Connector panel of a mains-powered controller, 3,000 a year. Datum: panel centre, seen from inside; x right, y up, mm.

- Case opening: 283.6 x 83 at its narrowest.
- Chassis threads, M3: (±30.75,−35.5), (±92.25,−35.5), (±135.25,0), (±30.75,36.8), (92.25,36.8).
- Close behind the panel at x = 120: a case rib, 19 wide, up to y = −34; the chassis lid's lip, from y = 30.8 to 40.8.
- D connectors to IEC 60807-3, mounted from inside with 4-40 locks: 9-way plug (113.5,−23.6), 15-way socket (53.5,−23.6), 9-way socket (84.5,3), 25-way plug (36.5,3).
- Switch bodies: 27 x 10.6 at (117,3); 11.8 x 10.6 at (85.5,−23.6) and (20.5,−23.6).
- Round socket, nose 16.2: (−4,−19.4).
- Mains inlet from outside: body 56.1 x 27.6 at (−100,16.5), M3 screws 20 above and below.
- Plugging pushes 60 N at the inlet's lower screw.
- Part of an earthed enclosure; gaps round fittings under 2.5 mm.

Plugs push straight at this panel and it must conduct, so I use 1.5 mm DC01 steel, punched flat and zinc plated. It measures 282.5 x 82 mm, which leaves about 0.5 mm to the case at top, bottom and the narrowest point of the sides.

Each D cut-out is 1.3 mm larger all round than a socket's shell, so plug shells, 0.65 mm larger, also pass. That leaves a web of 1.4 mm to the lock holes, a little under the sheet's thickness and the panel's narrowest. Switch windows clear their bodies by 0.6 to 0.7 mm, and the 17 mm round hole clears its socket by 0.4 mm.

The inlet is screwed on from outside, so its two threads are in the panel: collars drawn 1.1 mm inward give 2.6 mm of M3 thread. Nine 3.4 mm holes take the chassis screws. Two half-round notches, 13 mm across, lie in the top and bottom edges at x = 120; the lid's lip and the case rib shut them from behind.

CAD program (CadQuery, mm):

```python
"""Rear panel."""

from math import radians, tan
import cadquery as cq

CASE_H = 88
COVER_H = 12
WALL = 2.5
SHEET_PLAY = 0.5
FOOT_H = 3.5
BASE_H = CASE_H - COVER_H
FLOOR_Z, MID_Z, SEAM_Z = FOOT_H + WALL, FOOT_H + CASE_H / 2, FOOT_H + BASE_H
M3_CLEAR = 3.4
COLLAR_H, COLLAR_IN = 1.1, 6  # height of M3 collars drawn from the sheet, and how far the chassis's collars lie from the outside of its bends
PANEL_W, PANEL_H = 282.5, CASE_H - 2 * (WALL + SHEET_PLAY)
REAR_T = 1.5
NOTCH_X, NOTCH_D = 120, 13
NOTCHES = [(NOTCH_X, MID_Z + side * PANEL_H / 2) for side in (-1, 1)]
SHEET = 1.2
LID_Z = SEAM_Z - SHEET  # just above the inlet
SCREW_PITCH, SCREW_X = 61.5, PANEL_W / 2 - COLLAR_IN
LOW_SCREWS = [((k - 1.5) * SCREW_PITCH, FLOOR_Z + COLLAR_IN) for k in range(4)]
TOP_SCREWS = [(x, LID_Z + COLLAR_IN) for x, _ in LOW_SCREWS[1:]]
SIDE_SCREWS = [(-SCREW_X, MID_Z), (SCREW_X, MID_Z)]
BOARD_T = 1.6
STANDOFF_L = 10
PILLAR_L = 25
MAIN_Z = FLOOR_Z + STANDOFF_L
SERIAL_Z = MAIN_Z + BOARD_T + PILLAR_L
PITCH = 2.54
D_CENTRES = {9: 25, 15: 33.3, 25: 47.04}
D_AXIS = 6.3
BUS, HEAD = (9, True, 113.5, MAIN_Z), (15, False, 53.5, MAIN_Z)
HAND, HOST = (9, False, 84.5, SERIAL_Z), (25, True, 36.5, SERIAL_Z)
D_CONNECTORS = [BUS, HEAD, HAND, HOST]
ROW_RISE = BOARD_T + D_AXIS
D_LEAN, D_CUT, LOCK_HOLE = 10, 1.3, 3.6
LOCKS = [(x + side * D_CENTRES[ways] / 2, z + ROW_RISE) for ways, _, x, z in D_CONNECTORS for side in (-1, 1)]
DIN_X = -4
DIN_AXIS = 10.5
DIN_HOLE = 17
DIN_Z = MAIN_Z + BOARD_T + DIN_AXIS
FORMAT, OPTION, OUTPUT = (10, 117, SERIAL_Z), (4, 85.5, MAIN_Z), (4, 20.5, MAIN_Z)
BANKS = [FORMAT, OPTION, OUTPUT]
WINDOW_H = 12
WINDOW_MORE = 2.8
INLET_X, INLET_Z, INLET_SCREW_RISE, INLET_CUT = -100, 64, 20, (56.5, 28, 2)
INLET_SCREWS = [(INLET_X, INLET_Z + side * INLET_SCREW_RISE) for side in (-1, 1)]


def tapped_collars(body, places, thickness=SHEET):
    """Draws an M3 collar up from the sheet's face at each place."""
    return (
        body.pushPoints(places)
        .circle((3 + thickness) / 2)
        .extrude(thickness + COLLAR_H)
        .pushPoints(places)
        .circle(3 / 2)
        .cutBlind(thickness + COLLAR_H)
    )


def d_size(ways, grow):
    """A D socket's shell, grown all round: mean width, height and corner radius."""
    return D_CENTRES[ways] - 9.1 + 2 * grow, 7.9 + 2 * grow, min(2.5 + grow, 3.2)


def d_shape(ways, grow):
    width, height, radius = d_size(ways, grow)
    return (
        cq.Sketch()
        .trapezoid(width + height * tan(radians(D_LEAN)), height, 90 - D_LEAN, angle=180)
        .vertices()
        .fillet(radius)
        .reset()
    )


panel = (
    cq.Workplane("XY", origin=(0, -MID_Z, 0))
    .pushPoints([(0, MID_Z)])
    .rect(PANEL_W, PANEL_H)
    .extrude(REAR_T)
)
for ways, _, x, z in D_CONNECTORS:
    panel = panel.pushPoints([(x, z + ROW_RISE)]).placeSketch(d_shape(ways, D_CUT)).cutBlind(REAR_T)
for poles, x, z in BANKS:
    panel = panel.pushPoints([(x, z + ROW_RISE)]).rect(poles * PITCH + WINDOW_MORE, WINDOW_H).cutBlind(REAR_T)

inlet_w, inlet_h, inlet_r = INLET_CUT
inlet = cq.Sketch().rect(inlet_w, inlet_h).vertices().fillet(inlet_r).reset()
panel = (
    panel.pushPoints([(INLET_X, INLET_Z)])
    .placeSketch(inlet)
    .cutBlind(REAR_T)
    .pushPoints([(DIN_X, DIN_Z)])
    .circle(DIN_HOLE / 2)
    .cutBlind(REAR_T)
    .pushPoints(NOTCHES)
    .circle(NOTCH_D / 2)
    .cutBlind(REAR_T)
    .pushPoints(LOCKS)
    .circle(LOCK_HOLE / 2)
    .cutBlind(REAR_T)
    .pushPoints(LOW_SCREWS + SIDE_SCREWS + TOP_SCREWS)
    .circle(M3_CLEAR / 2)
    .cutBlind(REAR_T)
)

result = tapped_collars(panel, INLET_SCREWS, REAR_T)
```
